Between each bearing cover and the case of a worm reducer there is a gap of nominally 0.5 mm. The part that fills it decides how hard two taper roller bearings are preloaded and whether the wheel sits centred under its worm. Both depend on the measured sizes of each case, so the thickness must be easy to correct at assembly.

The cover has a 140 mm flange, a 106 mm spigot and twelve M8 screws on a 121 mm circle. It is turned in 30° steps during the drive's life, and the part must fit in each position. An O-ring on the spigot does the sealing. Two go into each drive, 800 a year.

A stack of foils would reach any thickness, but foils shift and crease when the cover is turned. I use one flat steel ring, ground to the gap measured on each case. Grinding more off one ring than the other moves the wheel along its axis; grinding both tightens the bearings.

DC01 sheet is cheap and cuts cleanly by laser, which needs no tool for 800 a year. The rings are cut from 0.8 mm sheet, as one cut from 0.5 mm could not fill a gap that measures more. The 0.5 mm in the model is the nominal thickness after grinding, which takes off about 0.3 mm. The ring follows the cover's 140 mm flange, so the whole flange is supported. Its 108 mm bore clears the spigot by 1 mm all round. Twelve 9 mm holes on the 121 mm circle repeat every 30°, so the ring suits each setting of the cover. It has no sealing to do and needs no coating.

The model, in FreeCAD:

```python
"""Cover shim. Ground to suit: the pair centres the wheel under the worm and preloads the taper bearings"""

import math

import FreeCAD as App
import Part
from FreeCAD import Vector

CLEAR = {3: 3.4, 4: 4.5, 5: 5.5, 6: 6.6, 8: 9, 10: 11}
PILOT_D = 106
COVER_D = 140
COVER_PCD = 121
COVER_SCREWS = 12
COVER_SHIM, COVER_SHIM_BORE = 0.5, PILOT_D + 2  # under the cover's flange

shim = Part.makeCylinder(COVER_D / 2, COVER_SHIM)
holes = [Part.makeCylinder(COVER_SHIM_BORE / 2, COVER_SHIM + 2, Vector(0, 0, -1))]
for i in range(COVER_SCREWS):
    a = 2 * math.pi * i / COVER_SCREWS
    pos = Vector(COVER_PCD / 2 * math.cos(a), COVER_PCD / 2 * math.sin(a), -1)
    holes.append(Part.makeCylinder(CLEAR[8] / 2, COVER_SHIM + 2, pos))
shim = shim.cut(holes)

result = shim
Part.show(result)
```
